Inside a tracker's tilt actuator, two small limit switches must sit at fixed heights beside the travelling nut. Design what carries them.

It stands in a steel tube of 67 mm bore, between two end pieces with facing slots. The slots are 3.2 mm wide and 8 mm deep, and their floors are 1115 mm apart. Their centre plane lies 4.7 mm to one side of the tube's axis. They have their full width from 22.8 mm out from the axis, and are open toward the tube's wall. The nut, which otherwise fills the bore, has a notch here, 9 mm wide to each side of the axis, whose highest part reaches 21.3 mm from the axis; stay outside that.

Each switch is 6.4 mm thick and takes two M2 screws. These lie 29.8 mm out from the axis, at 16.25 and 25.75 mm above the lower slot's floor for one switch and at 856.25 and 865.75 mm for the other. The switches' leads run along the part. The only load is the nut pressing the plungers outward. There is grease all round. Quantity: 300 a year.

A plain flat bar, 3 x 10 mm, does the job with saw, drill and tap alone. It is 1114 mm long, so it has 1 mm of end play and drops into the two slots without screws of its own. Hot days need that play: aluminium outgrows the steel tube by about 0.013 mm per degree over this length. A play of 0.5 mm would be gone less than 40 degrees above the temperature at assembly, and the bar would then bow sideways in the nut's notch; 1 mm is enough for 70 degrees.

The width comes from the room between nut and tube. The inner edge stands 22.8 mm from the axis, 1.5 mm clear of the nut's notch. The outer edge comes within about 0.1 mm of the tube's wall, which backs the bar when the nut presses a plunger.

The 3 mm thickness slides into the 3.2 mm slots and gives an M2 screw more than seven turns of thread. The four threaded holes go right through, 2 mm outward of the bar's middle, where the switches have theirs.

Aluminium 6061 drills and taps cleanly at this small size, and needs no coating inside the greased tube.

The model, in build123d:

```python
"""Switch strip.

It stands on z = 0, the lower slot's floor. The origin is the middle of its section, 27.8 mm out from the tube's axis and 4.7 mm to the side; y points outward.
TUBE_Z, TUBE_TOP and the heights worked out from them count from the actuator's trunnions, 870 mm above that floor.
"""

from build123d import *

TUBE_Z = -915
TUBE_TOP = 277
CASE_Z = TUBE_Z - 5
THRUST_H = 58
STROKE = 831
NUT_PISTON = 25
LIMIT_LEAD = 8
GUIDE_SPIGOT = 40
NUT_HOME = CASE_Z + THRUST_H
STRIP_Y = 27.8
STRIP_W = 10
STRIP_T = 3
STRIP_SEAT = 8
STRIP_Z = NUT_HOME - STRIP_SEAT
STRIP_L = TUBE_TOP - GUIDE_SPIGOT + STRIP_SEAT - STRIP_Z - 1  # end play, as aluminium outgrows the steel tube
LIMIT_Z = (NUT_HOME + LIMIT_LEAD, NUT_HOME + STROKE + NUT_PISTON - LIMIT_LEAD)
LIMIT_SCREW_Y, LIMIT_SCREW_Z = STRIP_Y + 2, (0.25, 9.75)
X = Vector(1, 0, 0)
Z = Vector(0, 0, 1)
UNDER = (Align.CENTER, Align.CENTER, Align.MAX)


def spot(x, y, z, way=Z):
    """A place on a face; its z points out of the face."""
    return Plane((x, y, z), z_dir=way).location


def drill(spots, d, depth):
    with Locations(*spots):
        Cylinder(d / 2, depth, align=UNDER, mode=Mode.SUBTRACT)


def strip_screws():
    return [spot(STRIP_T / 2, LIMIT_SCREW_Y - STRIP_Y, z + dz - STRIP_Z, X) for z in LIMIT_Z for dz in LIMIT_SCREW_Z]


with BuildPart() as p:
    with BuildSketch():
        Rectangle(STRIP_T, STRIP_W)
    extrude(amount=STRIP_L)
    drill(strip_screws(), 2, STRIP_T)

result = p.part
```
